- Job: carries the hinge of a gate bar that closes the front of a wheelchair, and fixes it to the front leg.
- Datum: the hinge pin's vertical axis. The leg's flat inner face stands 20 mm away.
- In the leg, level with the middle of the bar: a hole for an M6 screw, which reaches 10 mm past the face. A 4 mm dowel stands out of the leg 9 mm above it.
- The bar is 28 mm high and 20 mm wide. Its forked end has a 12.4 mm gap and reaches 10 mm past the pin. It swings 105°.
- The pin is 8 × 28 mm and turns in both prongs, so it must be held here.
- Load: 750 N down, when a patient of 100 kg stands on a foot plate that rests on the bar.
- 300 a year.

The piece has two jobs: a tongue that fits the fork, and a foot that stands firm on the leg. The tongue is 12 mm thick, which leaves 0.2 mm above and below. The foot is the bar's full 28 mm high.

That height matters. The load tips the foot with 750 × 0.020 = 15 N m. Over 14 mm to its lower edge, the screw pulls 1.1 kN; a foot only as high as the tongue would ask 2.5 kN.

The foot is 5 mm thick, so its step lies 15 mm from the pin. The bar's corners sweep a radius of 14.1 mm and pass it.

It is milled from 6061-T6. The pin is pressed into the tongue. The M6 thread is 11.6 mm deep, and its drilled core stops just short of the pin's hole. The dowel's hole keeps the tongue from turning on its single screw.

The model, in FreeCAD:

```python
"""Hinge tongue."""

import math
import FreeCAD as App
import Part
from FreeCAD import Vector

PITCH = {3: 0.5, 4: 0.7, 5: 0.8, 6: 1, 8: 1.25, 10: 1.5, 12: 1.75, 14: 1.5, 16: 1.5}
TIGHT = 0.02
SLIP = 0.02  # goes on to the holes that a dowel slides into
BEAM_Y = 243
LEG = 10
LEG_Y = BEAM_Y - LEG
GATE_PIN_Y, GATE_WIDTH, GATE_HEIGHT, GATE_TONGUE = 213, 20, 28, 12
GATE_DOWEL = 9


def bore(shape, at, along, d, depth, start=0.0):
    return shape.cut(Part.makeCylinder(d / 2, depth - start, at + along * start, along))


def drilled(shape, at, along, d, depth):
    """A blind hole that ends in the drill's point."""
    point = d / 2 / math.tan(math.radians(59))
    drill = Part.makeCylinder(d / 2, depth + 0.5, at - along * 0.5, along)
    tip = Part.makeCone(d / 2, 0, point, at + along * depth, along)
    return shape.cut(drill.fuse(tip))


def tapped(shape, at, along, d, depth):
    """A blind thread; its core hole goes two pitches further."""
    shape = drilled(shape, at, along, round(d - PITCH[d] + 0.01, 1), depth + 2 * PITCH[d])
    return bore(shape, at, along, d, depth, -0.5)


HINGE_STEP = 15


def tongue_blank(shape, reach, step):
    """Seen from below, so +z points down, with the gate's pin at the origin and the leg toward +y. It stands on the leg at the bar's full height."""
    for low in (-GATE_HEIGHT / 2, GATE_TONGUE / 2):
        shape = shape.cut(Part.makeBox(60, 60, (GATE_HEIGHT - GATE_TONGUE) / 2, Vector(-30, step - 60, low)))
    return tapped(shape, Vector(0, reach, 0), Vector(0, -1, 0), 6, 11.6)


reach, half = LEG_Y - GATE_PIN_Y, GATE_WIDTH / 2

# Full-height bar, rounded at the free end
bar = Part.makeBox(GATE_WIDTH, reach + half, GATE_HEIGHT, Vector(-half, -half, -GATE_HEIGHT / 2))
corners = [e for e in bar.Edges if abs(e.CenterOfMass.z) < 0.01 and abs(e.CenterOfMass.y + half) < 0.01]
bar = bar.makeFillet(9, corners)

tongue = tongue_blank(bar, reach, HINGE_STEP)
tongue = bore(tongue, Vector(0, 0, -GATE_HEIGHT / 2), Vector(0, 0, 1), 8 - TIGHT, GATE_HEIGHT)
tongue = bore(tongue, Vector(0, reach, -GATE_DOWEL), Vector(0, -1, 0), 4 + SLIP, reach - HINGE_STEP)

result = tongue.removeSplitter()
Part.show(result)
```
